Needed: the two long walls of a small wooden drawer that catches ground coffee in a table grinder, 40,000 a year. Datum: the lower edge, which slides on the grinder's base.
- The drawer runs in a channel 70 mm wide, under rails 37 mm above the base. It should slide freely, with outer faces 69.2 mm apart.
- The front board's inner face and the back board's inner face are 75.3 mm apart. At both ends a 5 mm deep pocket is open to take this part's end, with 3 mm of width at the outside.
- The floor is plywood, 3 mm thick, with its underside 4 mm up. It is slid in from the rear before the back goes on.
- Inside width should be at least 55 mm.
- Half of a 50 N tug on the front passes through each wall.
- Coffee touches the inside; it is brushed, never washed.

The wall is plain beech, 5 mm thick, left bare since it is hidden, glued and kept dry. Two of them leave 59.2 mm inside. It is 36.5 mm high, which gives 0.5 mm under the rails: enough to run, and too little to let the drawer tip far.

The length is 75.3 + 2 × 5 = 85.3 mm. Each end is rebated 2 mm deep over 5 mm from the inside, leaving a 3 mm tongue for the pocket. The shoulder sets the drawer's length, and the glued face is about 5 × 36 mm, so 25 N gives only 0.14 MPa.

A groove 3.3 mm wide and 2 mm deep starts 4 mm up and holds the floor with 0.3 mm to spare. It runs right through, so the floor can slide in from the rear. The rebates and groove are all on one face, so the strip is crosscut and then routed in one setting. One shape serves left and right.

CAD program (FreeCAD, mm):

```python
"""Drawer side. Lies inside up, with its lower edge at y = 0."""

import FreeCAD as App
import Part
from FreeCAD import Vector

POST_AT = 43
GROOVE_OUT = 4  # outer flank of the groove in the grinder's corner post, outward from the post's centre
WALL_T = 4  # the grinder's own walls, which stand in those grooves
PANEL_T = 0.4
GLUE_GAP = 0.3
GROOVE_W = WALL_T + PANEL_T + GLUE_GAP
WALL_INSIDE = POST_AT + GROOVE_OUT - GROOVE_W  # inner face of the grinder's rear wall, from the grinder's centre
DRAWER_H, DRAWER_FACE = 36.5, 52  # height; face, forward of the centre
FRONT_T = 10
TRAY_T, HOUSING = 5, 2  # sides and back; depth of rebates and grooves
FLOOR_T, FLOOR_Z = 3, 4
NOSE_T = 4
SIDE_END = WALL_INSIDE - NOSE_T
SIDE_L = DRAWER_FACE - FRONT_T + TRAY_T + SIDE_END
FLOOR_GROOVE_W = FLOOR_T + GLUE_GAP

rebates = [
    Part.makeBox(2 * TRAY_T, DRAWER_H, HOUSING, Vector(x - TRAY_T, 0, TRAY_T - HOUSING))
    for x in (-SIDE_L / 2, SIDE_L / 2)
]
floor_groove = Part.makeBox(
    SIDE_L, FLOOR_GROOVE_W, HOUSING, Vector(-SIDE_L / 2, FLOOR_Z, TRAY_T - HOUSING)
)
side = Part.makeBox(SIDE_L, DRAWER_H, TRAY_T, Vector(-SIDE_L / 2, 0, 0))
side = side.cut(rebates + [floor_groove]).removeSplitter()

result = side
Part.show(result)
```
